When a loaded pallet rolls too far on its platform, a swinging pawl catches it. This part holds the pawl's pivot.

- The pivot is a shoulder screw: shoulder 10 mm across and 10 mm long, then an M8 thread 13 mm long. Its axis is horizontal, 15 mm above the platform. The pawl swings between the screw's head and this part.
- The platform is 12 mm aluminium with two M6 threads, 34 mm apart and centred under the pivot, on a line 8 mm behind the face that the pawl runs against.
- Free room: 35 mm high under the pallet, and 20 mm deep from that face before the rollers begin.
- Stopping 195 kg from 0.1 m/s is taken as 2 kN along the platform and 2.3 kN upward, at the middle of the shoulder.
- Number needed: 48 a year.

The upward pull decides the shape. It acts 13 mm in front of the screw line, and the block tips about its rear edge, 8 mm behind that line. The two M6 screws together feel 2.3 kN x 21 / 8 = 6.0 kN, or 3.0 kN each. The push along the platform adds 2 kN x 15 / 42 = 0.7 kN to one of them, which it holds.

The block is 50 x 16 x 28 mm. The 16 mm depth takes the whole M8 thread and stays 4 mm clear of the rollers' room. With 28 mm of height, the screw heads sink 8 mm and nothing comes near the pallet. The M6 holes at ±17 mm leave solid steel around the pivot's thread between them.

I choose S235 because the M8 thread takes knocks, and zinc-plate it. It is sawn from flat bar; then come the screw holes from above and the pivot's thread from the side.

The part in build123d (millimetres):

```python
"""Pawl block."""

from build123d import *

RIGHT, BACK, UP = Vector(1, 0, 0), Vector(0, 1, 0), Vector(0, 0, 1)
DOWN = -UP
SIDES = (-1, 1)
ON_BASE, UNDER_TOP = (Align.CENTER, Align.CENTER, Align.MIN), (Align.CENTER, Align.CENTER, Align.MAX)
PITCH = {3: 0.5, 4: 0.7, 5: 0.8, 6: 1, 8: 1.25, 10: 1.5, 12: 1.75, 16: 2}
CLEAR = {3: 3.4, 4: 4.5, 5: 5.5, 6: 6.6, 8: 9, 10: 10.5}
COUNTERBORE = {4: 8, 5: 10, 6: 11, 8: 14}
PAWL_UP = 15
PAWL_BLOCK = (50, 16, 28)
PAWL_BLOCK_SCREWS = 34
PAWL_BLOCK_SUNK = 8


def at(origin, z_dir=UP, x_dir=None):
    """A place, given by where a piece's origin, z and x go."""
    return Plane(Vector(origin), x_dir=x_dir or (RIGHT if abs(Vector(z_dir).X) < 0.9 else BACK), z_dir=z_dir).location


def hole(mouths, into, d, depth, sink=0, fit=False, pitch=0, blind=False):
    """Round holes. sink: across the 90 degree mouth; fit: H7; pitch: tapped, and if blind drilled three pitches deeper."""
    with Locations(*[at(mouth, -into) for mouth in mouths]):
        Cylinder(d / 2, depth, align=UNDER_TOP, mode=Mode.SUBTRACT)
        if blind:
            Cylinder(round(d - pitch + 0.01, 1) / 2, depth + 3 * pitch, align=UNDER_TOP, mode=Mode.SUBTRACT)
        if sink:
            Cone(d / 2, sink / 2, (sink - d) / 2, align=UNDER_TOP, mode=Mode.SUBTRACT)


def tapped(mouths, into, size, depth, blind=True, pitch=None):
    hole(mouths, into, size, depth, pitch=pitch or PITCH[size], blind=blind)


def counterbored(mouths, into, size, depth, head):
    hole(mouths, into, CLEAR[size], depth)
    hole(mouths, into, COUNTERBORE[size], head)


with BuildPart() as block:
    Box(*PAWL_BLOCK, align=ON_BASE)
    tapped([(0, -PAWL_BLOCK[1] / 2, PAWL_UP)], BACK, 8, PAWL_BLOCK[1], blind=False)
    counterbored([(side * PAWL_BLOCK_SCREWS / 2, 0, PAWL_BLOCK[2]) for side in SIDES], DOWN, 6, PAWL_BLOCK[2], PAWL_BLOCK_SUNK)

result = block.part
```
